We need the outline and drilling of a toy quadcopter's circuit board, which also ties its four motors together; the copper is laid out separately. Datum: board centre, underside z = 0, x towards the tail, arms on the diagonals, mm.

- Hold four 6.00 motor cans, 30 out on the diagonals, upright before any housing is fitted; the housing trues them up afterwards. Thrust is at most 0.1 N each.
- Pass four 2.6 spigots, 17.5 out; bosses clamp the board round them.
- Carry a charge socket on top, its solder wings 7.65 across and reaching x = 12.3.
- Carry a slide switch below, centred at x = 10.2, with two 0.75 pegs 3 apart across x.
- Take two 0.5 leads from each motor, two 0.8 cell leads near the switch and a 0.5 antenna wire at the front.
- Room in the housing: 5.3 wide at 22 out on each arm, 8.2 circles round the motors, 12.6 from centre at the tail, 12.2 at the other three sides.
- Quantity: 200,000 a year.

Since the motors must stand upright before there is a housing, the board itself runs out to them. It is 0.8 mm FR4, etched, drilled and routed. Each arm ends in a 7.8 mm ring with a 5.95 mm hole, a 0.05 mm press on the can, which leaves 0.93 mm of board all round.

Four concave sides of 20.2 mm radius shape the arms. The neck is 4.6 mm wide, 0.35 clear of the housing each side. At the 2.8 mm spigot holes the arm is 5.9 wide, so 1.5 mm remains beside each hole.

The tail breaks this symmetry. A concave edge there would lie at x = 11.6 on the centre line, short of the socket's wings at 12.3. A straight edge at 12.45 puts the whole wings on the board.

The switch's pegs get 0.9 mm holes. The motor leads have 0.6 mm holes in pairs on each arm, 21.3 mm out. The cell leads have 0.9 mm holes beside the switch.

The model, in FreeCAD:

```python
"""Main board."""

import math
import FreeCAD as App
import Part
from FreeCAD import Vector

ARM = 30  # centre to motor axis
TAIL = -45  # the tail's bearing from the first arm, which so lies at 45 degrees to X; X runs aft, Y to the right
SHELL_SCREW_AT = 17.5
SPIGOT_HOLE = 2.8
BOARD_T = 0.8
BOARD_ARC_AT, BOARD_ARC_R, BOARD_RING_D = 22.5, 20.2, 7.8
BOARD_TAIL = 12.45  # the straight rear edge that carries socket and switch
BOARD_MOTOR_HOLE = 5.95  # drilled; the can is pressed in
LEAD_PAD_AT, LEAD_PAD_SIDE, LEAD_HOLE = 21.3, 1.05, 0.6  # motor leads
CELL_PADS, CELL_HOLE = [(9.8, 5.4), (11.5, 6.9)], 0.9  # plus and minus
ANTENNA_PAD = (-10.7, -5.2)
SWITCH_AT = 10.2
PEG_PITCH = 3
PEG_HOLE = 0.9

Z = Vector(0, 0, 1)
ARM_ANGLES = [-TAIL + 90 * i for i in range(4)]


def short_arc(centre, start, end):
    """The shorter arc about centre from start to end."""
    middle = (start + end - centre * 2).normalize()
    return Part.Arc(start, centre + middle * (start - centre).Length, end).toShape()


def flip(point):
    """The point mirrored across the X axis."""
    return Vector(point.x, -point.y, 0)


def board_outline():
    """The board in the craft's frame: four concave sides, a straight tail, and a ring for each motor."""
    fillet = 1
    ring_r = BOARD_RING_D / 2

    # one arm, laid along X, with the concave side that follows it
    motor = Vector(ARM, 0, 0)
    side = Vector(BOARD_ARC_AT, BOARD_ARC_AT, 0)
    distance = (side - motor).Length
    u = (side - motor).normalize()
    along = (distance**2 + (ring_r + fillet)**2 - (BOARD_ARC_R - fillet)**2) / (2 * distance)
    across = math.sqrt((ring_r + fillet)**2 - along**2)
    centre = motor + u * along + Vector(-u.y, u.x, 0) * across
    on_ring = motor + (centre - motor) * (ring_r / (ring_r + fillet))
    on_side = side + (centre - side) * (BOARD_ARC_R / (BOARD_ARC_R - fillet))
    arm = [
        short_arc(flip(centre), flip(on_side), flip(on_ring)),
        Part.Arc(flip(on_ring), Vector(ARM + ring_r, 0, 0), on_ring).toShape(),
        short_arc(centre, on_ring, on_side),
    ]
    concave = short_arc(side, on_side, Vector(on_side.y, on_side.x, 0))

    edges = []
    for angle in ARM_ANGLES:
        edges += [edge.rotated(Vector(), Z, angle) for edge in arm]
        if angle != ARM_ANGLES[-1]:
            edges.append(concave.rotated(Vector(), Z, angle))

    # the straight tail interrupts the last side
    rear = Vector(BOARD_ARC_AT * math.sqrt(2), 0, 0)
    foot = App.Rotation(Z, TAIL).multVec(on_side)
    corner = Vector(BOARD_TAIL, -math.sqrt(BOARD_ARC_R**2 - (rear.x - BOARD_TAIL)**2), 0)
    edges += [
        short_arc(rear, foot, corner),
        Part.LineSegment(corner, flip(corner)).toShape(),
        short_arc(rear, flip(corner), flip(foot)),
    ]
    return Part.Face(Part.Wire(edges))


def hole(x, y, diameter):
    """A drill through the board."""
    return Part.makeCylinder(diameter / 2, BOARD_T + 2, Vector(x, y, -1))


outline = board_outline()
board = outline.extrude(Vector(0, 0, BOARD_T))

holes = []
for angle in ARM_ANGLES:
    arm_holes = [
        hole(ARM, 0, BOARD_MOTOR_HOLE),
        hole(SHELL_SCREW_AT, 0, SPIGOT_HOLE),
        hole(LEAD_PAD_AT, -LEAD_PAD_SIDE, LEAD_HOLE),
        hole(LEAD_PAD_AT, LEAD_PAD_SIDE, LEAD_HOLE),
    ]
    holes += [drill.rotated(Vector(), Z, angle) for drill in arm_holes]
holes += [hole(x, y, CELL_HOLE) for x, y in CELL_PADS]
holes.append(hole(*ANTENNA_PAD, LEAD_HOLE))
holes += [hole(SWITCH_AT, y, PEG_HOLE) for y in (-PEG_PITCH / 2, PEG_PITCH / 2)]

result = board.cut(holes)
Part.show(result)
```
